A small servo motor, with a 1.5 mm shaft knurled to 1.58 mm, drives the first wheel of its gearbox through this pinion at up to 15,000 rpm and 5.5 mN m. Measured from the motor's front face, the wheel lies between 2.25 and 3.45 mm; it has 45 teeth of module 0.3, 20° pressure angle and −0.45 profile shift, thinned by 0.05 mm for backlash, and its axis is 8.1 mm away. The motor is fitted with the pinion already on, through a 4.4 mm bore that narrows to 4.2 mm and ends 4.1 mm from the face. Yearly need: 50,000.

The centre distance and module make 54 teeth in all, so 9 remain for the pinion. Shifted out by 0.45 to match the wheel, they lose almost all the undercut that so few teeth would have. The shift also leaves 0.36 mm of wall between the tooth roots and the 1.5 mm bore.

The tip diameter is 3.55 mm, so the pinion passes through the bore with the motor. It is 2.1 mm long and stands from 1.7 to 3.8 mm, which covers the wheel's face at both ends.

The tooth force is only 5.5 / 1.35 = 4.1 N, so hardened steel isn't needed. Brass C360 is turned and hobbed from rod, and it is soft enough for the shaft's knurl to bite into the plain drilled bore. That needs no key or glue.

CAD program (FreeCAD, mm):

```python
"""Motor pinion. z = 0 is its end towards the motor, 1.7 from the motor's front face; PINION_Z counts from the servo's underside, 20.5 behind that face."""

import math
import FreeCAD as App
import Part
from FreeCAD import Vector

CHAMBER_WIDTH = 16.5
STAGES = [(0.3, 9, 45, 0.45, 1.2), (0.3, 11, 49, 0.35, 1.4), (0.4, 10, 35, 0.45, 2), (0.5, 12, 31, 0.45, 3.6)]  # modules of stock hobs
PRESSURE_ANGLE = 20
BACKLASH = [(0, 0.05), (0, 0.04), (0, 0.04), (0.03, 0)]
TIP_STEP, WALL_GAP = 0.05, 0.3  # outside diameters are rounded to this step, and keep this far off the chamber's wall
PINION_Z = [(22.2, 24.3), (22.75, 26.1), (27.45, 32.1), (26.15, 32.1)]
BREAK = 0.1
MOTOR_SHAFT_D = 1.5


def tip_d(module, teeth, shift):
    return round(min(TIP_STEP * round(module * (teeth + 2 + 2 * shift) / TIP_STEP), CHAMBER_WIDTH - 2 * WALL_GAP), 2)


def pinion_teeth(stage):
    module, teeth, _, shift, _ = STAGES[stage]
    return module, teeth, shift


def tooth_gaps(module, teeth, shift, backlash):
    """The gaps of an involute spur gear, the first one on +x."""
    alpha, pitch_r = math.radians(PRESSURE_ANGLE), module * teeth / 2
    base_r, root_r, out_r = pitch_r * math.cos(alpha), pitch_r + module * (shift - 1.25), pitch_r + module * (shift + 1.1)
    involute = lambda a: math.tan(a) - a
    at_pitch = (module * (math.pi / 2 - 2 * shift * math.tan(alpha)) + backlash) / (2 * pitch_r)

    def flank(r, side):
        turn = at_pitch + involute(math.acos(min(base_r / r, 1))) - involute(alpha)
        return Vector(r * math.cos(turn), side * r * math.sin(turn), 0)

    start_r = max(base_r, root_r) if base_r - root_r > 0.02 else root_r
    mid_r = (start_r + out_r) / 2
    tip = Vector(out_r + module, 0, 0)
    edges = [
        Part.Arc(flank(start_r, -1), flank(mid_r, -1), flank(out_r, -1)).toShape(),
        Part.makeLine(flank(out_r, -1), tip),
        Part.makeLine(tip, flank(out_r, 1)),
        Part.Arc(flank(out_r, 1), flank(mid_r, 1), flank(start_r, 1)).toShape(),
    ]
    if start_r > root_r:
        edges.append(Part.makeLine(flank(start_r, 1), flank(root_r, 1)))
    edges.append(Part.makeLine(flank(root_r, 1), flank(root_r, -1)))
    if start_r > root_r:
        edges.append(Part.makeLine(flank(root_r, -1), flank(start_r, -1)))
    gap = Part.Face(Part.Wire(edges))
    return [gap.rotated(Vector(0, 0, 0), Vector(0, 0, 1), i * 360 / teeth) for i in range(teeth)]


def ring(bore, d, length, edge=BREAK):
    """A plain turned ring with its four edges broken."""
    body = Part.makeCylinder(d / 2, length).cut(Part.makeCylinder(bore / 2, length))
    return body.makeChamfer(edge, [e for e in body.Edges if isinstance(e.Curve, Part.Circle)])


length = PINION_Z[0][1] - PINION_Z[0][0]
pinion = ring(MOTOR_SHAFT_D, tip_d(*pinion_teeth(0)), length)
for gap in tooth_gaps(*pinion_teeth(0), BACKLASH[0][0]):
    pinion = pinion.cut(gap.extrude(Vector(0, 0, length)))

result = pinion
Part.show(result)
```
